- Holds a breaker's sprung cradle down until a trip bar lets it go, then must swing away by itself, greased (friction 0.15) or dry (0.45).
- Datum: its pivot, a fixed 4 mm pin. "Front" faces the cradle. Sleeves leave it a 2.2 mm gap on the pin.
- Cradle nose: a hardened 2 mm edge, 3.7 mm in front and 7.5 mm above the pin, pushing up with about 50 N.
- Trip bar's catch: 1.2 mm thick, its end 2.65 mm behind the pin and its top 17.6 mm up. It blocks the latch's backward swing and drops away when the bar turns 6°.
- Spring: 3.7 mm inside, pushes forward with about 1.6 N as the catch lets go, 22.2 mm above the pin.
- After a trip the cradle's heel stands 3.4 mm in front and 18.7 mm up, and holds the latch 9° back.
- Life 10,000 operations, 100,000 pieces a year.

The latch must turn 50 N into a force that a light trip bar can hold, and still let go when the grease has dried.

The hook's underside slopes 12°. With the nose's offset this gives the 50 N a lever of 5.2 mm about the pin, while the beak that meets the catch sits about 17 mm up. The catch therefore holds at most 50 x 5.2/17 = 15 N. At friction 0.45 a level hook would stick: its 3.7 mm lever is less than the 7.5 x 0.45 + 2 x 0.45 = 4.3 mm that friction takes. The slope leaves about 1.3 mm. The spring pushes against the throw and takes 1.6 x 22.2/50 = 0.7 mm of that, so about 0.6 mm, or 30 Nmm, is left to throw the latch off.

The hook reaches 1.1 mm past the nose's edge. The beak's lower edge is 16.7 mm up, so it overlaps the catch by 0.9 mm, which sets the 6° release.

The nose bears on a line only 2 mm long and slides off it at every trip. So I blank the latch from 2 mm 16MnCr5 and case harden it. All features lie in the flat outline, including a 2 x 2 mm spigot for the spring.

The model, in OpenSCAD:

```openscad
// Latch.

$fn = 96;

CRADLE = [12.7, 39.1];
NOSE = [-23.3, 31.5];
THROW = 23.5;
LATCH = [-27, 24];
BITE = 1.1;
HOOK_SLOPE = 12;
LATCH_OUT = -9;
BEAK = [-2.5, 16.7];
LATCH_SEAT = [1.5, 22.2];
LEVER_T = 2;
PIN_D = 4;
PLAY = 0.1;

function turn(p, angle, about = [0, 0]) =
    let (d = p - about)
    about + [d[0] * cos(angle) + d[1] * sin(angle), -d[0] * sin(angle) + d[1] * cos(angle)];

_heel = [2.1, -5.9];
_hook = NOSE - LATCH;
_ride = turn(turn(NOSE + 0.6 * _heel, THROW, CRADLE) - LATCH, -LATCH_OUT);
_face = turn([1, 0], -HOOK_SLOPE);  // the sloped face throws the latch off even when dry
_sx = LATCH_SEAT[0];
_sz = LATCH_SEAT[1];

// corners: [x, z] or [x, z, fillet radius]
LATCH_OUTLINE = [
    [-4.2, -4.2, 4], [4.2, -4.2, 4], [4.2, 2, 2],
    concat(_hook - 0.6 * _face, 0.3), _hook + BITE * _face,
    [4.8, 14.5, 5], concat(_ride + [0.03, 0], 0.5),
    [3.4, _sz + 2.2, 1], [_sx, _sz + 2.2],
    [_sx, _sz + 1], [_sx - 2, _sz + 1, 0.8], [_sx - 2, _sz - 1, 0.8], [_sx, _sz - 1],  // spring spigot
    [_sx, _sz - 3.1, 0.5], [BEAK[0], _sz - 3.1, 0.5], BEAK,
    [1.2, BEAK[1] + 0.7, 0.5], [-0.5, 7, 5], [-4.2, 2, 4]
];

function xz(p) = [p[0], p[1]];
function unit(v) = v / norm(v);

// The arc of radius r that rounds corner p between its neighbours a and b.
function fillet(a, p, b, r) =
    let (
        u = unit(a - p),
        v = unit(b - p),
        half = acos(u * v) / 2,
        centre = p + unit(u + v) * r / sin(half),
        d = p + u * r / tan(half) - centre,
        start = atan2(d[1], d[0]),
        sweep = sign(cross(v, u)) * (180 - 2 * half),
        n = max(2, ceil($fn * abs(sweep) / 360))
    )
    [for (i = [0:n]) centre + r * [cos(start + sweep * i / n), sin(start + sweep * i / n)]];

function rounded(corners) =
    let (n = len(corners))
    [for (i = [0:n - 1])
        let (c = corners[i])
        each len(c) == 3
            ? fillet(xz(corners[(i + n - 1) % n]), xz(c), xz(corners[(i + 1) % n]), c[2])
            : [c]];

module sketch(corners, holes = []) {
    difference() {
        polygon(rounded(corners));
        for (h = holes)
            translate(xz(h)) circle(d = h[2]);
    }
}

// A side view (x, z), extruded both ways from y = 0.
module across(corners, width, holes = []) {
    rotate([90, 0, 0])
        linear_extrude(height = width, center = true)
            sketch(corners, holes);
}

across(LATCH_OUTLINE, LEVER_T, [[0, 0, PIN_D + PLAY]]);
```
